A wireless one-button trigger is worn in the palm of the healthy hand. Design the shell half that lies toward the skin, under a knit pocket.

- Datum: middle of the outer face; z points away from the palm.
- The cover joins it permanently at z = 3.6, outline 70 x 24 mm, corners R2.4.
- A board 33 x 21 x 1 mm is centred at x = 16.9 with its underside at z = 2.6. It has 1.6 mm holes at (7.4, −7.8) and (30.4, −7.8). The cover has 1.65 mm sockets above them, reaching to z = 6.
- A switch at (15, 0) is pressed with 3 N. A charging socket at (27.4, 8.25) takes plugging forces.
- A pouch cell, 31.5 x 20 x 5 mm, is centred at x = −17.2 and must lie below z = 7.
- Sweat and daily handling; 20,000 a year.

The cell limits the floor to 2 mm. Glued to a 1.2 mm floor, it ends at z = 6.2, inside its limit. The same 1.2 mm wall leaves 21.6 mm inside for the 21 mm board.

Two posts carry the board at z = 2.6, and their 1.4 mm pins pass through its holes into the cover's sockets. Two more posts stand right under the switch and the charging socket, so pressing and plugging do not bend the board.

The outer edge is rounded to 1 mm for the palm, and the inner corner to 0.6 mm. ABS is moulded to this thin wall and can be welded to a cover of the same plastic. Everything draws one way from the rim, so the mould needs no slide.

The part in build123d (millimetres):

```python
"""Module base."""

import math
from build123d import *

MODULE_L = 70
MODULE_W = 24
MODULE_WALL = 1.2
MODULE_SPLIT = 3.6
BUTTON_BOARD = (33, 21, 1)
BUTTON_BOARD_X = 16.9
BUTTON_BOARD_Z = 2.6
BUTTON_X = 15
CHARGE_X = 27.4
CHARGE_Y = 8.25


def post(x, y, root, tip, d, draft=0.6):
    """A boss, or the pin that cores one, from z = root to z = tip, where it measures d."""
    length = abs(tip - root)
    return Solid.make_cone(d / 2 + length * math.tan(math.radians(draft)), d / 2, length, Plane((x, y, root), z_dir=(0, 0, tip - root)))


def slab(length, width, radius, root, tip, draft=1):
    """A round-cornered block that measures length x width at z = root and narrows toward z = tip."""
    with BuildPart() as block:
        with BuildSketch(Plane.XY.offset(root)):
            RectangleRounded(length, width, radius)
        extrude(amount=abs(tip - root), dir=(0, 0, tip - root), taper=draft)
    return block.part


BUTTON_PINS = [(BUTTON_BOARD_X + x, -7.8) for x in (-9.5, 13.5)]
BUTTON_TOP = BUTTON_BOARD_Z + BUTTON_BOARD[2]


def module_shell(outside):
    far = 0 if outside < MODULE_SPLIT else -1
    with BuildPart() as room:
        add(slab(MODULE_L - 2 * MODULE_WALL, MODULE_W - 2 * MODULE_WALL, 1.2, MODULE_SPLIT, outside - math.copysign(MODULE_WALL, outside - MODULE_SPLIT)))
        fillet(room.edges().group_by(Axis.Z)[far], MODULE_WALL / 2)
    with BuildPart() as shell:
        add(slab(MODULE_L, MODULE_W, 2.4, MODULE_SPLIT, outside))
        fillet(shell.edges().group_by(Axis.Z)[far], 1)
        add(room.part, mode=Mode.SUBTRACT)
    return shell.part


with BuildPart() as base:
    add(module_shell(0))
    for at in BUTTON_PINS:
        add([post(*at, 1, BUTTON_BOARD_Z, 3.2), post(*at, BUTTON_BOARD_Z, BUTTON_TOP + 1.6, 1.4)])
    add([post(BUTTON_X, 0, 1, BUTTON_BOARD_Z, 2.4), post(CHARGE_X, CHARGE_Y, 1, BUTTON_BOARD_Z, 2.4)])  # under the button and the socket

result = base.part
```
